Each tooth of a servo motor's stator needs a piece on its front end that keeps the winding off the steel and guides the wire. Distances are from the motor's axis, heights from the end of the stack.

- Tooth: 10 mm wide between 43.3 and 53 mm, with a wider tip that ends at a bore of 84 mm. Teeth repeat every 30°, and the gaps between tips are 3.5 mm.
- A 2.1 mm hole runs through the steel behind each tooth, at 54.1 mm.
- Slot liners stand 2.5 mm out of the stack along the tooth's sides.
- Coil: 1.12 mm wire, pulled tight in layers, building up 7.2 mm over the tooth's end.
- The piece must not shift or swivel under the wire's pull.
- Room: 12.5 mm high, from 42 to 56 mm.
- Afterwards it is cast in epoxy and runs at about 125 °C.
- 240,000 a year.

Hot windings and 240,000 pieces a year point to injection moulding in PPS with 40% glass, which stays stiff at 125 °C.

The middle is a saddle as wide as the tooth and 4 mm high: 2.5 mm to cover the liners' ends, and 1.5 mm for the rounded edges that the wire bends over. Two cheeks hold the coil's layers. They are 11.6 mm high, because saddle and coil together reach 11.2. The inner cheek is 21.5 mm wide and the back one 26, to follow the coil as it widens outward.

Wire tension would turn a piece held by one peg. So besides the 2 mm peg, 3 mm long and slightly tapered, two lugs reach 2 mm down into the gaps on either side of the tooth's tip, with 0.05 mm of play. Both cheeks have 0.6° of draft, and the mould opens along the motor's axis.

The part in build123d (millimetres):

```python
"""End insulator. A saddle on the end of a tooth, with two cheeks for the coil. A peg in the yoke and a lug each side of the tooth's tip hold it square."""

import math
from build123d import *

TEETH, STATOR_BORE, TOOTH_W, SLOT_MOUTH = 12, 84, 10, 3.5
TOOTH_PITCH = 360 / TEETH
SLOT_IN = 43.3
SLOT_OUT = 53
PEG_R = 54.1
PEG_D = 2
PEG_L = 3
LUG_L = 2
LUG_PLAY = 0.05
LINER_CUFF = 2.5
SADDLE_R = 1.5
INSULATOR_H = 11.6
INSULATOR_DRAFT = 0.6
SADDLE_T = LINER_CUFF + SADDLE_R
CHEEK_W, CHEEK_BORE, BACK_W, BACK_D = 21.5, 84.2, 26, 111.4
ON_AXIS = (Align.CENTER, Align.CENTER, Align.MIN)


def lean(depth, angle):
    """What a face gives way over a depth, at that draft."""
    return depth * math.tan(math.radians(angle))


def outline(corners, plane=Plane.XY):
    """A sketch through corners (u, v), or (u, v, radius) where they are rounded."""
    with BuildSketch(plane) as sketch:
        Polygon(*[corner[:2] for corner in corners], align=None)
        for u, v, radius in (corner for corner in corners if len(corner) == 3):
            fillet(sketch.vertices().sort_by_distance((u, v, 0))[0], radius)
    return sketch.sketch


def off_lane(u, gap):
    """The place (u, v) beside the tooth on x that lies a gap short of the middle of the slot."""
    return u, lean(u, TOOTH_PITCH / 2) - gap / math.cos(math.radians(TOOTH_PITCH / 2))


def inner_cheek():
    with BuildSketch() as sketch:
        with Locations((SLOT_IN, 0)):
            Rectangle(SLOT_MOUTH, CHEEK_W, align=(Align.MAX, Align.CENTER))
        Circle(CHEEK_BORE / 2, mode=Mode.SUBTRACT)
    return sketch.sketch


draft = INSULATOR_DRAFT

tip = [off_lane(u, SLOT_MOUTH / 2 - LUG_PLAY) for u in (STATOR_BORE / 2 - 3, SLOT_OUT)]
with BuildPart() as insulator:
    with BuildSketch(Plane.YZ.offset(SLOT_IN - 0.5)) as saddle:
        Rectangle(TOOTH_W, SADDLE_T, align=(Align.CENTER, Align.MIN))
        fillet(saddle.vertices().group_by(Axis.Y)[-1], SADDLE_R)
    extrude(amount=SLOT_OUT - SLOT_IN + 1)
    extrude(inner_cheek(), amount=INSULATOR_H, dir=(0, 0, 1), taper=draft)
    with BuildSketch():  # back cheek
        with Locations((SLOT_OUT, 0)):
            Rectangle(BACK_W, BACK_W, align=(Align.MIN, Align.CENTER))
        Circle(BACK_D / 2, mode=Mode.INTERSECT)
    extrude(amount=INSULATOR_H, taper=draft)
    with BuildSketch():  # lugs
        add(inner_cheek())
        add(outline([(u, -v) for u, v in tip] + tip[::-1]), mode=Mode.SUBTRACT)
    extrude(amount=-LUG_L)
    with Locations((PEG_R, 0, -PEG_L)):
        Cone(PEG_D / 2 - 0.1, PEG_D / 2, PEG_L, align=ON_AXIS)

result = insulator.part
```
